Job: top plate of a reception robot's mast; it carries head drive, emergency stop and shoulder cover. Datum: robot's centre at the floor, x forward, mm.
- Mast: two 30 square steel tubes, centres (-2.5,±42.5), tops at z 1205.
- Head bearing housing on top, at (-52,0): four M4 at 45° and two 3.5 pins at y ±29, all on a 58 circle. A 28.5 hub passes through; with it a 4 mm pin, at radius 22 to the front, turns 45° each way and needs end stops beyond.
- Servo at (-100,0): 26 spigot, M3 at y -26 and 41.
- Stop button: 22.3 hole, 3.2 key notch to 13 from its axis; axis along x at z 1160, seat x -130. Guide prongs 10 high, 2.6 thick, at y ±19.6.
- Back cover: M4 at y ±34, z 1140.
- Shoulder cover: M4 at (52,±50,1188), seat tilted 30° forward.
- Head push: 13.3 Nm, any direction.
- 300 a year.

Three seats at three angles could be three brackets, but then gears, button and cover would depend on how each was welded. I cut one blank from 4 mm S235 and bend it twice: the rear flange 90 degrees down for the button, the front lip 30 degrees for the shoulder cover. All hole positions come from the laser.

The head's push sets the thickness. Across the front housing screws, slot and threads leave about 86 mm of width, so 13.3 Nm gives 58 MPa. Four millimetres also holds more than five turns of M4.

The plate is 122 mm wide at the mast, 3.5 mm past each tube, as a ledge for the weld. The head's pin runs in a curved slot 5.5 mm wide that stops it near 51 degrees. The prongs pass slots of 10.6 by 4 mm, which keep the paddle upright without gripping it.

The part in FreeCAD (millimetres):

```python
"""Neck plate. Its underside is drawn on z = 0, which is 1205 above the floor; x and y are the robot's."""

import math
import FreeCAD as App
import Part
from FreeCAD import Vector

CHEST_AT, CHEST_TILT = (0, 0, 1150), 30
STOP_Z = 1160
NECK_X = -52
NECK_PLATE_Z = 1205
NECK_PLATE_T = 4
NECK_PLATE_TOP = NECK_PLATE_Z + NECK_PLATE_T
LIP_X, STOP_FLANGE_X, NECK_PLATE_HALF = 14, -130, 61
BUTTON_HOLE, BUTTON_NOTCH_W, BUTTON_NOTCH_TO = 22.3, 3.2, 13  # IEC 60947-5-1 mounting hole with its key notch
PRONG_Y = 19.6
PRONG_W = 10
MODULE = 1.5
GEAR_TEETH = 40
PINION_TEETH = 24
HEAD_RANGE = 45
PIN_R = 22
SERVO_X = NECK_X - MODULE * (GEAR_TEETH + PINION_TEETH) / 2


def paired(*points):
    """Each point on the left, and its twin on the right."""
    return [(x, side * y) for x, y in points for side in (1, -1)]


def around(r, angles, at=(0, 0)):
    return [(at[0] + r * math.cos(math.radians(a)), at[1] + r * math.sin(math.radians(a))) for a in angles]


def shifted(points, *places):
    return [(at[0] + x, at[1] + y) for at in places for x, y in points]


PIN_D = 3.5
YOKE_SCREWS = ((26, 50), (26, -50))
HOUSING_SCREWS = around(29, (45, 135, 225, 315))
SERVO_SCREWS, SHIELD_SCREWS = ((0, -26), (0, 41)), ((34, STOP_Z - 20), (-34, STOP_Z - 20))
HOUSING_PINS, SERVO_SPIGOT = around(29, (90, 270)), 26
Z = Vector(0, 0, 1)
CHEST = App.Placement(Vector(*CHEST_AT), App.Rotation(Vector(0, 1, 0), CHEST_TILT))

K_FACTOR = 0.38


def allowance(t, radius, angle=90):
    return math.radians(abs(angle)) * (radius + K_FACTOR * t)


def setback(t, radius):
    """How far the middle of a square bend lies, in the flat, from the outer face of its flange."""
    return radius + t - allowance(t, radius) / 2


def beyond(x, root):
    """A block that takes everything further out than x from the root of a bend."""
    return Part.makeBox(700, 1400, 1400, Vector(x, -700, -700)).transformed(root.toMatrix())


def folded(sheet, t, bends=()):
    """Sheet metal: the flat blank, bent along each line in turn, outer flanges first."""
    for start, end, angle, radius in bends:  # the flange lies to the right of the line from start to end
        along = Vector(*end) - Vector(*start)
        out, zone = along.cross(Z).normalize(), allowance(t, radius, angle)
        origin = Vector(*start) - out * (zone / 2)
        root = App.Placement(origin, App.Rotation(Z, math.degrees(math.atan2(out.y, out.x))))
        hinge = origin + Z * (t + radius if angle > 0 else -radius)
        axis = along * (-angle)
        flange = sheet.common(beyond(zone, root)).translated(out * (-zone)).rotated(hinge, axis, abs(angle))
        section = Part.Face(Part.makePolygon([origin, origin + along, origin + along + Z * t, origin + Z * t, origin]))
        bend = section.revolve(hinge, axis, abs(angle))
        sheet = sheet.cut(beyond(0, root)).multiFuse([bend, flange]).removeSplitter()
    return sheet


def holes(points, d):
    """Cutters for round holes in the flat blank."""
    return [Part.makeCylinder(d / 2, NECK_PLATE_T, Vector(x, y, 0)) for x, y in points]


def rounded(block, r):
    """The block with its upright edges rounded."""
    return block.makeFillet(r, [e for e in block.Edges if e.BoundBox.ZLength > 1])


def arc_slot(at, r, a, width):
    """Cutter for a round-ended slot along an arc from -a to a degrees."""
    inner = [Vector(*p) for p in around(r - width / 2, (-a, 0, a), at)]
    outer = [Vector(*p) for p in around(r + width / 2, (-a, 0, a), at)]
    start, end = around(r, (-a, a), at)
    first = Vector(*around(width / 2, [-a - 90], start)[0])
    last = Vector(*around(width / 2, [a + 90], end)[0])
    arcs = [
        Part.Arc(outer[0], outer[1], outer[2]),
        Part.Arc(outer[2], last, inner[2]),
        Part.Arc(inner[2], inner[1], inner[0]),
        Part.Arc(inner[0], first, outer[0]),
    ]
    return Part.Face(Part.Wire([arc.toShape() for arc in arcs])).extrude(Z * NECK_PLATE_T)


def neck_plate_flat():
    t = NECK_PLATE_T
    lip, tail = LIP_X + allowance(t, t, CHEST_TILT) / 2, STOP_FLANGE_X + setback(t, t)
    on_lip = LIP_X + allowance(t, t, CHEST_TILT) - CHEST.inverse().multVec(Vector(LIP_X, 0, NECK_PLATE_Z - t)).x
    button = tail - (NECK_PLATE_TOP - STOP_Z - setback(t, t))
    half = [(on_lip + YOKE_SCREWS[0][0] + 10, NECK_PLATE_HALF), (-100, NECK_PLATE_HALF), (tail + 10, 43), (button - 29, 43)]
    outline = half + [(x, -y) for x, y in half[::-1]]
    blank = Part.Face(Part.makePolygon([Vector(x, y, 0) for x, y in outline + outline[:1]])).extrude(Z * t)
    blank = rounded(blank, 4)

    cutters = [arc_slot((NECK_X, 0), PIN_R, HEAD_RANGE + 4, 5.5)]
    cutters += holes([(NECK_X, 0)], 31)
    cutters += holes([(SERVO_X, 0)], SERVO_SPIGOT)
    cutters += holes(shifted(HOUSING_PINS, (NECK_X, 0)), PIN_D)
    notch = Part.makeBox(BUTTON_NOTCH_TO, BUTTON_NOTCH_W, t, Vector(button, -BUTTON_NOTCH_W / 2, 0))
    cutters.append(holes([(button, 0)], BUTTON_HOLE)[0].fuse(notch))
    for x, y in paired((button, PRONG_Y)):
        width = PRONG_W + 0.6
        cutters.append(rounded(Part.makeBox(width, t, t, Vector(x - width / 2, y - t / 2, 0)), 0.5))
    cutters += holes(shifted(HOUSING_SCREWS, (NECK_X, 0)), 4)
    cutters += holes(shifted(SERVO_SCREWS, (SERVO_X, 0)), 3.4)
    cutters += holes(shifted(YOKE_SCREWS, (on_lip, 0)) + [(button + z - STOP_Z, y) for y, z in SHIELD_SCREWS], 4)
    for cutter in cutters:
        blank = blank.cut(cutter)

    return blank.removeSplitter(), t, [
        ((tail, 43), (tail, -43), -90, t),
        ((lip, -NECK_PLATE_HALF), (lip, NECK_PLATE_HALF), -CHEST_TILT, t),
    ]


result = folded(*neck_plate_flat())
Part.show(result)
```
